The guard ring of a sewer drone needs its rear length, which keeps pipe walls away from the two rear propellers.

Datum: the craft's vertical axis, x toward the tail.
- The propellers are 127 mm across, centred at (85.3, ±95.9), and turn nearly in the ring's plane.
- The bow is held at (138.8, ±147.4) by one upright M2 bolt at each end, in a slot 2.3 mm high.
- At rest it stays at least 7 mm from the blade tips.
- The 1.35 kg craft may back into a wall at 0.5 m/s.
- Nothing may reach beyond 225 mm from the axis, because the craft passes a manhole.
- It should be as light as the bump allows. The air is damp.

Yearly need: 25.

The bump comes in the plane of the ring, so that is where the stiffness must be. A flat strip set on edge to the blow does this. At 7 mm wide and 2 mm thick it is about twelve times as stiff in its plane as across it, and 2.7 times as stiff as a 5 mm strip.

I rout it in one piece from 7075 sheet, which is springy and fits the 2.3 mm slots. Its inner edge runs round each rotor 8 mm from the blade tips, and the strip swings in to x = 147 between them. Toward the ends it narrows to 5 mm, and finishes in 6.4 mm eyes with 2.4 mm holes.

Stopping the craft within 8 mm takes at least 42 N, so the bump needs a test. Both faces' edges are broken, and the bow is anodised.

The part in OpenSCAD (millimetres):

```openscad
// Tail bow.

$fn = 96;

M2_CLEAR = 2.4;
COVER_T = 2;
FRAME_T = 8;
FRAME_H = COVER_T + FRAME_T;
CREASE = 30;
DIHEDRAL = 3.5;
ARM_ANGLE = 49;
MOTOR_R = 130;
RING_T = 2;
RING_W = 5;
RING_EYE = 6.4;
RING_BOLT_R = 202.3;
RING_BOLT_SIDE = 8;
TAIL_X = 147;
BOW_W = 7;
BLADE_GAP = 8;
MOTOR_H = 20.5;
PROP_D = 127;
HUB_H = 6.5;
ARC_STEPS = 64;
eps = 0.01;

function polar(r, angle) = r * [cos(angle), sin(angle)];

// The sloping underside on the far side of the frame, from the middle of the flat underside: a point on it, in plan.
function wing(p) = [p.x, CREASE + (p.y - CREASE) * cos(DIHEDRAL) - p.z * sin(DIHEDRAL)];

// Points along an arc, after its first.
function arc(centre, r, from, to) =
    [for (i = [1:ARC_STEPS]) centre + polar(r, from + (to - from) * i / ARC_STEPS)];

ROTOR_AT = wing([MOTOR_R * cos(ARM_ANGLE), MOTOR_R * sin(ARM_ANGLE), FRAME_H + MOTOR_H + HUB_H / 2]);  // the far right hub, in plan
END_EYE = polar(RING_BOLT_R, ARM_ANGLE) + polar(RING_BOLT_SIDE, ARM_ANGLE - 90);

// One edge of the rotor band: side is 1 for the outer, -1 for the inner.
function band_edge(start, side) =
    let (
        radius = (PROP_D + BOW_W) / 2 + BLADE_GAP,
        away = start - ROTOR_AT,
        swing = (away * away - radius * radius) / 2 / (radius - away.x),
        meet = atan2(away.y, away.x + swing),
        w = side * BOW_W / 2,
        r = radius + w,
        to_eye = END_EYE - ROTOR_AT,
        last = to_eye + to_eye / norm(to_eye) * side * RING_W / 2,
        chord = last - [r, 0],
        end_r = chord * chord / 2 / (r - last.x)
    )
    concat(
        [start + [w, 0]],
        arc(start + [swing, 0], swing - w, 180, 180 + meet),
        arc(ROTOR_AT, r, meet, 0),
        arc(ROTOR_AT + [r - end_r, 0], end_r, 0, atan2(last.y, last.x - r + end_r))
    );

// From start, heading along y: it swings out, runs round the far right rotor, and narrows toward its eye.
module rotor_band(start) {
    outer = band_edge(start, 1);
    inner = band_edge(start, -1);
    polygon(concat(outer, [for (i = [len(inner) - 1:-1:0]) inner[i]]));
}

// A flat length of the guard ring, with an eye where it is bolted to a clip.
module bow(eyes) {
    difference() {
        linear_extrude(RING_T) {
            children();
            for (p = eyes) translate(p) circle(d = RING_EYE);
        }
        for (p = eyes)
            translate([p.x, p.y, -eps]) cylinder(d = M2_CLEAR, h = RING_T + 2 * eps);
    }
}

bow([END_EYE, [END_EYE.x, -END_EYE.y]]) {
    union() {
        rotor_band([TAIL_X, 0]);
        mirror([0, 1]) rotor_band([TAIL_X, 0]);
    }
}
```
